This cover closes a small servo from below and keeps its motor, board and lead in place. Millimetres from the centre of its underside, z up, +y toward the lead.

- Housing above: rim 12.2×22.7, R1, at z=5.4. Its inner edge has a rebate 0.6 deep and 0.48 wide, along the sides from y=−0.56 to 8.31 and across the −y end within x=±3.06.
- Motor: Ø10, flats 8 apart facing ±y, axis y=−6.2; it ends at z=2.55, with a Ø3.4 tail down to z=1.85 and two solder tags at x=±3.4 down to z=1.45.
- Board: 9.8×9.5, underside centre y=3.75, z=6.65, rising 15° toward +y; the housing holds it from above.
- Lead: three Ø1.1 wires side by side, leaving at +y under the rim; they must be gripped.
- Four Ø1 screws from below, x=±4.65, y=±9.9, heads Ø1.6×0.6, which may not stand out.
- Coarse dust stays out.
- 500,000 a year, from tools without slides.

The cover is a shallow ABS tray, injection moulded, with 1.05 mm walls and 1° of draft. Everything in it rises from the floor or is open at the rim or the underside, so the tool needs no slide.

Tongues about 0.4 mm thick and 0.45 mm high enter the housing's rebate and make a stepped seam against dust. The lead's notch is 4.5 mm wide and 0.85 mm high, so it squeezes 1.1 mm wires by about a quarter. Its edge is rounded to spare the insulation.

Four rests, cut to the board's 15° slope, stop 0.1 mm under it. A ring on the floor ends 0.2 mm below the motor's tail and stops the motor from sliding out.

Beside the motor there is no room for closed screw posts, so the screws run in open grooves there. Pockets 0.7 mm deep sink the 0.6 mm heads.

The model, in build123d:

```python
"""Bottom cover."""

from math import radians, tan
from build123d import *

WIDTH, LENGTH, CORNER = 12.2, 22.7, 1.0
BOTTOM_H = 5.4
MIDDLE_H = 11.0
WALL = 1.05
WELL, MOTOR_DECK = 0.8, 1.05  # in the housing above; they set the motor's height
DRAFT, BOTTOM_DRAFT, LIP_DRAFT = 0.5, 1.0, 8
EDGE = 0.3  # radius of the outer edges
COVE = 0.25
TONGUE_W, TONGUE_H, TONGUE_END = 0.42, 0.45, 3.1  # on the bottom cover, short of the corners
TONGUE_FROM = -0.5  # the side tongues begin where the housing's side rebates do
NOTCH_W, NOTCH_H = 4.5, 0.85  # two round-edged jaws, a whole wall thick, squeeze the lead by a quarter
DECK_Z = BOTTOM_H + MIDDLE_H
FLOOR_Z = DECK_Z - WELL
SEAT_Z = FLOOR_Z - MOTOR_DECK  # of the motor
SLIP = 0.06  # a little extra width, for the screw grooves and for the profile that rounds the lead's jaw
ROOM = 0.1
SCREW_X = 4.65
SCREW_Y = 9.9
SCREW_FREE = 1.15
HEAD_SEAT_Z = 0.7
HEAD_POCKET = 1.8
POST_R = 1.3
OUTPUT_Y, GEAR_CENTRES, MOTOR_CENTRES = 5.4, 6.0, 5.6
PIN_Y = OUTPUT_Y - GEAR_CENTRES
MOTOR_Y = PIN_Y - MOTOR_CENTRES
MOTOR_D, MOTOR_FLATS, CAN_L, CAP_L = 10.0, 8.0, 11.2, 0.8
TAIL_D = 3.4
TAIL_H = 0.7
CAP_Z = SEAT_Z - CAN_L - CAP_L
BOARD_L = 9.5
BOARD_Y, BOARD_Z, BOARD_TILT = 3.75, 6.65, 15
REST_W = 1.15
LEDGE_L = 1.4
REST_PITCH = 6.0
BOARD_PLANE = Plane(Location((0, BOARD_Y, BOARD_Z), (BOARD_TILT, 0, 0)))
LEAD_D = 1.1
ON_BASE = (Align.CENTER, Align.CENTER, Align.MIN)
SCREW_PLACES = [(sx * SCREW_X, sy * SCREW_Y) for sx in (-1, 1) for sy in (-1, 1)]


def lean(height, draft=DRAFT):
    """How far a drafted wall moves over its height."""
    return height * tan(radians(draft))


def room_outline(post=POST_R, inset=0.0, cove=0.0):
    """The inside of the case between its four screw posts."""
    with BuildSketch(mode=Mode.PRIVATE) as room:
        Rectangle(WIDTH - 2 * (WALL + inset), LENGTH - 2 * (WALL + inset))
        with Locations(*SCREW_PLACES):
            Circle(post + inset, mode=Mode.SUBTRACT)
        if cove:
            fillet(room.vertices(), cove)
    return room.sketch


def motor_outline(play=0.0, y=0.0):
    with BuildSketch(mode=Mode.PRIVATE) as can:
        with Locations((0, y)):
            Circle(MOTOR_D / 2 + play)
            Rectangle(2 * MOTOR_D, MOTOR_FLATS + 2 * play, mode=Mode.INTERSECT)
    return can.sketch


def groove_outline(height):
    """Beside the motor the screws run in open grooves, which leave no thin web."""
    with BuildSketch(mode=Mode.PRIVATE) as grooves:
        for x in (-SCREW_X, SCREW_X):
            SlotCenterPoint((x / 2, (MOTOR_Y - SCREW_Y) / 2), (x, -SCREW_Y), SCREW_FREE + 2 * lean(height) + SLIP / 2)
    return grooves.sketch


def tongue_outline(play=0.0):
    """The outside of the step at the lower seam: along both sides and the motor's end, clear of posts and lead."""
    inset, on_edge = WALL - TONGUE_W - play, (Align.CENTER, Align.MIN)
    with BuildSketch(mode=Mode.PRIVATE) as step:
        with Locations((0, TONGUE_FROM - play)):
            Rectangle(WIDTH - 2 * inset, LENGTH / 2 - TONGUE_END - TONGUE_FROM + 2 * play, align=on_edge)
        with Locations((0, inset - LENGTH / 2)):
            Rectangle(WIDTH - 2 * (TONGUE_END - play), TONGUE_END, align=on_edge)
    return step.sketch


def drafted(outline, z_from, z_to, angle=DRAFT):
    """An outline in the XY plane, extruded from one height to another with its sides leaning in."""
    root = Plane(origin=(0, 0, z_from), z_dir=(0, 0, z_to - z_from))
    prisms = [Solid.extrude(face.moved(Pos(Z=z_from)), (0, 0, z_to - z_from)) for face in outline.faces()]
    return [prism.draft([f for f in prism.faces() if abs(f.normal_at().Z) < 0.5], root, angle) for prism in prisms]


def hollow(z_from, z_to, angle=DRAFT):
    """The room inside a cover: drafted from its open side, with round corners."""
    room = drafted(room_outline(cove=1.5 * COVE), z_from, z_to, angle)[0]
    return room.fillet(COVE, room.edges().group_by(Axis.Z)[0 if z_to < z_from else -1])


def ledge_outline(width, *places):
    """Ribs that stand out from both side walls and hold the board by its edges."""
    with BuildSketch(mode=Mode.PRIVATE) as ledges:
        with Locations([(0, y) for y in places]), GridLocations(WIDTH - 2 * WALL - width + EDGE, 0, 2, 1):
            Rectangle(width + EDGE, LEDGE_L)
    return ledges.sketch


def lead_notch(reach):
    """The opening under the lower seam that holds the lead, from inside the end wall outward."""
    with BuildPart(mode=Mode.PRIVATE) as notch:
        with BuildSketch(Plane.XZ.offset(1.5 * WALL - LENGTH / 2)):
            with Locations((0, BOTTOM_H - NOTCH_H)):
                Trapezoid(NOTCH_W, 2 * LEAD_D, 90 + LIP_DRAFT, align=(Align.CENTER, Align.MIN))
        extrude(amount=-reach)
    return notch.part


def jaw_corners(z, side):
    """What rounds both edges of the end wall where it bears on the lead; side 1: the wall stands above z, -1: below."""
    with BuildPart(mode=Mode.PRIVATE) as corners:
        with BuildSketch(Plane.YZ):
            with Locations(((LENGTH - WALL) / 2, z)):
                Rectangle(2 * WALL, 2 * EDGE)
            with Locations(((LENGTH - WALL) / 2, z + side * WALL / 2)):
                RectangleRounded(WALL + SLIP, WALL, EDGE, mode=Mode.SUBTRACT)
        extrude(amount=NOTCH_W / 2 - ROOM, both=True)
    return corners.part


with BuildPart() as cover:
    with BuildSketch(mode=Mode.PRIVATE) as rim:
        RectangleRounded(WIDTH, LENGTH, CORNER)
    add(drafted(rim.sketch, BOTTOM_H, 0, BOTTOM_DRAFT))
    fillet(cover.edges().group_by(Axis.Z)[0], EDGE)
    add(hollow(BOTTOM_H, WALL, BOTTOM_DRAFT), mode=Mode.SUBTRACT)
    add(drafted(motor_outline(1.5 * ROOM, MOTOR_Y), BOTTOM_H, CAP_Z - EDGE), mode=Mode.SUBTRACT)
    add(drafted(groove_outline(BOTTOM_H), BOTTOM_H, CAP_Z - EDGE), mode=Mode.SUBTRACT)
    with BuildSketch(mode=Mode.PRIVATE) as tongues:  # they enter the housing, and keep clear of the motor
        add(tongue_outline())
        Rectangle(WIDTH - 2 * WALL, LENGTH - 2 * WALL, mode=Mode.SUBTRACT)
        with Locations((0, MOTOR_Y)):
            Rectangle(MOTOR_FLATS, MOTOR_FLATS + 3 * ROOM, mode=Mode.SUBTRACT)
    add(drafted(tongues.sketch, BOTTOM_H, BOTTOM_H + TONGUE_H, LIP_DRAFT))
    with BuildSketch(Plane.XY.offset(WALL)):  # stop under the motor's tail
        with Locations((0, MOTOR_Y)):
            Circle(TAIL_D / 2)
            Circle(TAIL_D / 2 - WALL, mode=Mode.SUBTRACT)
    extrude(amount=CAP_Z - TAIL_H - WALL - 2 * ROOM)
    with BuildPart():  # four rests keep the board under the housing's ledges, so that it cannot rock
        add(drafted(ledge_outline(REST_W, BOARD_Y - REST_PITCH / 2, BOARD_Y + REST_PITCH / 2), WALL, 2 * BOARD_Z))
        split(bisect_by=BOARD_PLANE.offset(-ROOM), keep=Keep.BOTTOM)
        with Locations((0, BOARD_Y, BOTTOM_H + TONGUE_H)), GridLocations(WIDTH - WALL - ROOM, 0, 2, 1):
            Box(WALL + ROOM, BOARD_L, BOARD_Z, align=ON_BASE, mode=Mode.SUBTRACT)
    add(lead_notch(2 * WALL), mode=Mode.SUBTRACT)
    add(jaw_corners(BOTTOM_H - NOTCH_H, -1), mode=Mode.SUBTRACT)
    with Locations(*SCREW_PLACES):
        Cylinder(HEAD_POCKET / 2, HEAD_SEAT_Z, align=ON_BASE, mode=Mode.SUBTRACT)
        Cone(SCREW_FREE / 2, SCREW_FREE / 2 + lean(BOTTOM_H), BOTTOM_H, align=ON_BASE, mode=Mode.SUBTRACT)

result = cover.part
```
